Battery switchgear for a 60 V hoverbike stands on two insulating decks in a metal box that measures 428 × 216 mm inside, one deck flat on the floor and the other above it on four 10 mm hexagon posts 85 mm long, turned half round. From the deck's centre, M6 fixings lie at ±201 mm across and ±90 mm fore and aft; four 620 g units, 160 × 48 mm and 82 mm high, sit at ±25 and ±75 mm fore and aft, each with M4 threads in its base at ±45 mm across, and a 110 g converter has two at 125 and 175 mm across on the centreline. Landings reach 3 g, and four decks are needed a year.

The deck must insulate and stay flat. Phenolic laminate insulates, but at 4 mm it is too limp for the upper place. The upper deck carries 2.6 kg, or 76 N at 3 g. With the units near the middle of the 402 mm between posts, a 4 mm sheet sees about 12 MPa at the screw holes, a small part of its strength. Its sag is the trouble. The units' bases hold it flat over their 160 mm, which leaves 121 mm from base to post at each end. With the deck's own 0.5 kg each end bears 45 N, and 45 N × 121³ / (3 × 7000 MPa × 1088 mm⁴) gives about 3.5 mm at 3 g. Only 3 mm is free above the lower units, so a 4 mm upper deck would strike them on a hard landing. The upper deck is therefore cut from 6 mm sheet. With its own 0.7 kg each end bears 49 N, and 49 N × 121³ / (3 × 7000 MPa × 3672 mm⁴) gives about 1.1 mm, which stays clear of them. The lower deck is borne by the box's floor, so 4 mm is enough there. The model below is the upper deck, and PLATE_T = 4 gives the lower one.

It is routed to 420 × 204 mm, which leaves 4 mm to the box at each side and 6 mm front and back. The units and the converter are screwed from below. Their ten 4.5 mm holes are countersunk to 9 mm on the underside, because one deck lies flat on the box's floor and screw heads would lift it. The sheet is cut underside up, so outline, holes and countersinks come from one set-up. The four corner holes are 7.5 mm for M6, to take up the frame's scatter. Their pattern is symmetrical, so the same outline and holes, in 6 mm sheet, fit the upper place turned half round.

The model, in CadQuery:

```python
"""Switch plate. The switchgear stands on z = 0"""

import cadquery as cq

FIX_X = 201
PLATE_W = 420
PLATE_D = 204
PLATE_T = 6  # the upper deck, which must not sag onto the units below it; 4 for the lower one
PLATE_FIX_Y = 90
UNIT_SCREWS = (-45, 45)
UNIT_Y = (-75, -25, 25, 75)
CONVERTER_X = 150
CONVERTER_SCREWS = (-25, 25)
PLATE_SCREWS = [(x, y) for y in UNIT_Y for x in UNIT_SCREWS] + [(CONVERTER_X + x, 0) for x in CONVERTER_SCREWS]
FIX_HOLE = 7.5
UNIT_HOLE = 4.5
COUNTERSINK = 9

underside = cq.Plane(origin=(0, 0, -PLATE_T), xDir=(1, 0, 0), normal=(0, 0, -1))

result = (
    cq.Workplane("XY")
    .rect(PLATE_W, PLATE_D)
    .extrude(-PLATE_T)
    .edges("|Z")
    .fillet(4)
    .faces(">Z")
    .workplane(origin=(0, 0, 0))
    .rarray(2 * FIX_X, 2 * PLATE_FIX_Y, 2, 2)
    .hole(FIX_HOLE)
    .copyWorkplane(cq.Workplane(underside))
    .pushPoints(PLATE_SCREWS)
    .cskHole(UNIT_HOLE, COUNTERSINK, 90)
)
```
